We need the rotating hub for a 15 kg welding wire reel, 400 a year. All heights are along a fixed steel spindle from its foot.

The spindle is 25.7 mm in diameter up to 75 mm, then an M16 stem. A 60 mm collar on it ends at 6 mm and carries a 2 mm felt brake pad, squeezed by 0.5 mm. A spring of 24 mm diameter sits round the stem between two 30 mm washers, under a nut 24 mm across flats. With the spring compressed, washers, spring and nut are 42 mm high together. It presses the hub on the felt with 120 N, to give about 1 N m of drag.

The reel has a bore of at least 50.5 mm, is 100 to 103 mm wide, and has a 10 mm drive hole 44.5 mm off centre. A clamping ring, 8 mm wide with a 50.3 mm bore, holds it from the free end. Everything must end before 126 mm. No lubrication; dusty air.

Running dry on steel points to acetal, turned from rod; 400 a year does not need a mould. The reel and hub weigh about 157 N. On 67 mm of a 26 mm bore that is 0.09 MPa on average. But the widest reel's middle is at 65.5 mm, 9.5 mm from the spindle's shoulder, so the last 28.5 mm carry the load and the pressure peaks at 2 x 157 / (28.5 x 26) = 0.42 MPa. That is still low for dry acetal at a reel's slow turning.

The foot lies on the squeezed felt at 7.5 mm. A 108 mm flange, 6.5 mm thick, backs the reel from 14 mm and reaches past the drive hole. An M5 thread there takes a screw whose 8.5 mm head is the drive pin.

The barrel is 50 mm in diameter and ends at 125 mm, so the widest reel, ending at 117 mm, still leaves 8 mm for the clamping ring. From 78 mm the bore opens to 40 mm. The step carries the spring's washer, 3 mm beyond the spindle's shoulder so that the force reaches the felt, and the nut, which ends at 120 mm, is sunk within the hub.

The model, in CadQuery:

```python
"""Spool hub."""

import cadquery as cq

LEAD = 0.5  # lead-in of seats, spigots and shaft ends

SPOOL_WIDTH = 103
SPOOL_PIN_SPOTS = [(44.5, 0)]
SPOOL_HUB_BORE = 26
SPINDLE_COLLAR = 6
SPOOL_HUB_D = 50
SPOOL_HUB_FLANGE_D = 108
SPOOL_HUB_ROOM = 40
SPOOL_SEAT = 14
SPOOL_HUB_STEP = 78
SPOOL_NUT_T = 8
BRAKE_PAD_T = 2
BRAKE_SQUEEZE = 0.5

SPOOL_HUB_FOOT, SPOOL_END = SPINDLE_COLLAR + BRAKE_PAD_T - BRAKE_SQUEEZE, SPOOL_SEAT + SPOOL_WIDTH
SPOOL_HUB_END = SPOOL_END + SPOOL_NUT_T

# flange, hub and stepped bore
body = (
    cq.Workplane("XY", origin=(0, 0, SPOOL_HUB_FOOT))
    .circle(SPOOL_HUB_FLANGE_D / 2)
    .extrude(SPOOL_SEAT - SPOOL_HUB_FOOT)
    .faces(">Z")
    .workplane()
    .circle(SPOOL_HUB_D / 2)
    .extrude(SPOOL_HUB_END - SPOOL_SEAT)
    .faces(">Z")
    .workplane()
    .cboreHole(SPOOL_HUB_BORE, SPOOL_HUB_ROOM, SPOOL_HUB_END - SPOOL_HUB_STEP)
)

# lead-ins at both ends
body = body.faces("<Z").edges().chamfer(LEAD)
body = body.faces(">Z").edges(cq.selectors.RadiusNthSelector(0)).chamfer(LEAD)
body = body.faces(">Z").edges(cq.selectors.RadiusNthSelector(-1)).chamfer(1)

# drive pin thread
result = (
    body.copyWorkplane(cq.Workplane("XY", origin=(0, 0, SPOOL_SEAT)))
    .pushPoints(SPOOL_PIN_SPOTS)
    .hole(5, SPOOL_SEAT - SPOOL_HUB_FOOT + 2)
)
```
